This pulley sits on the motor of a wood band saw and drives the lower wheel's spindle by a ribbed belt. All distances are from the motor's flange face.

- Motor shaft: 24 mm diameter, 50 mm long, with a round-ended 8 x 7 mm key from 7 to 47 mm that stands 3 mm proud.
- Belt: eight PJ ribs, centred at 42.9 mm. The driven pulley is 160 mm and should turn at about 675 rpm when the motor turns at 1,420 rpm.
- Torque: 10.1 N m running, 22 N m at starting. The pulley must not creep along the shaft.
- Room: the motor is fitted with its pulley on, through a 104 mm hole in the frame. The saw's wheel turns 74 mm from the flange.
- Quantity: 3,000 a year, working in wood dust.

To bring 1,420 rpm down to 675 rpm on a 160 mm pulley, this one measures 76 mm. That is small enough to turn from solid free-cutting bar, and it passes the 104 mm hole. Bore and eight grooves are turned in one chucking, so they run true to each other.

The grooved part is 20 mm wide and centred on the belt, so it reaches 3 mm past the shaft's end. Alone it would bear on only 10 mm of the key's straight flank. A 44 mm hub, 14 mm long on the motor side, makes that 24 mm. At starting the key then presses with 22 / 0.012 = 1,830 N on 24 x 3 mm, or 25 MPa.

The hub also has room for an M6 set screw clear of the grooves. It bears on the key and keeps the pulley from creeping.

CAD program (build123d, mm):

```python
"""Motor pulley. z = 0 is the middle of the belt, 42.9 from the motor's flange face; +z points away from the motor."""

from build123d import *

UP = (0, 0, 1)
LEFT = (-1, 0, 0)
RIGHT = (1, 0, 0)
ADD = Mode.ADD
CUT = Mode.SUBTRACT
KEY_W = 8
KEYWAY = 3.3
RIBS = 8
RIB_PITCH = 2.34
RIB_H = 2
RIB_WIDTHS = (2, 0.54)
DRIVER_R = 38
PULLEY_HALF = 10
PULLEY_HUB = 22
MOTOR_SHAFT_D = 24
DRIVER_REAR = -24
SET_SCREW_Z = -17


def at(point, way=UP, turn=0):
    """A place whose z points the given way; its y stays upright, unless it is turned."""
    across = Vector(UP).cross(Vector(way))
    return Location(Plane(point, across if across.length else RIGHT, way)) * Rot(0, 0, turn)


def block(x0, x1, y0, y1, z0, z1, mode=ADD):
    with Locations((x0, y0, z0)):
        Box(x1 - x0, y1 - y0, z1 - z0, align=Align.MIN, mode=mode)


def boss(d, length, places, way=UP, mode=ADD):
    with Locations(*[at(p, way) for p in places]):
        Cylinder(d / 2, length, align=(Align.CENTER, Align.CENTER, Align.MIN), mode=mode)


def drill(d, depth, places, way=UP):
    boss(d, depth, places, way, CUT)


def figure(points, mode=ADD):
    """Adds a polygon to the sketch; a third number rounds that corner."""
    face = Face(Wire.make_polygon([p[:2] for p in points]))
    for p in points:
        if len(p) > 2:
            face = face.fillet_2d(p[2], [face.vertices().sort_by_distance(p[:2])[0]])
    add(face, mode=mode)


def turned(profile, mode=ADD):
    """Revolves a profile of (r, z) about z."""
    with BuildSketch(Plane.XZ) as half:
        figure(profile)
    revolve(half.sketch, Axis.Z, mode=mode)


def hub_bore(d, z0, z1):
    """A bore with its two lead-ins, as (r, z)."""
    return [(d / 2 + 0.5, z0), (d / 2, z0 + 0.5), (d / 2, z1 - 0.5), (d / 2 + 0.5, z1)]


def bored(profile):
    turned([(0, profile[0][1]), *profile, (0, profile[-1][1])], CUT)


def keyway(d, z0, z1):
    block(0, d / 2 + KEYWAY, -KEY_W / 2, KEY_W / 2, z0, z1, CUT)


def ribs(r):
    """The flanks of the PJ ribs at a pulley of radius r, as (r, z) along the axis."""
    points, (top, root) = [], (width / 2 for width in RIB_WIDTHS)
    for k in range(RIBS):
        z = (k - (RIBS - 1) / 2) * RIB_PITCH
        points += [(r, z - top), (r - RIB_H, z - root), (r - RIB_H, z + root), (r, z + top)]
    return points


half = PULLEY_HALF
with BuildPart() as part:  # keyed hub 24
    turned([(0, DRIVER_REAR), (PULLEY_HUB - 0.5, DRIVER_REAR), (PULLEY_HUB, DRIVER_REAR + 0.5), (PULLEY_HUB, -half, 1.2), (DRIVER_R - 0.5, -half), (DRIVER_R, 0.5 - half), *ribs(DRIVER_R),
            (DRIVER_R, half - 0.5), (DRIVER_R - 0.5, half), (0, half)])
    bored(hub_bore(MOTOR_SHAFT_D, DRIVER_REAR, half))
    keyway(MOTOR_SHAFT_D, DRIVER_REAR, half)
    drill(6, 10, [(PULLEY_HUB, 0, SET_SCREW_Z)], LEFT)

result = part.part
```
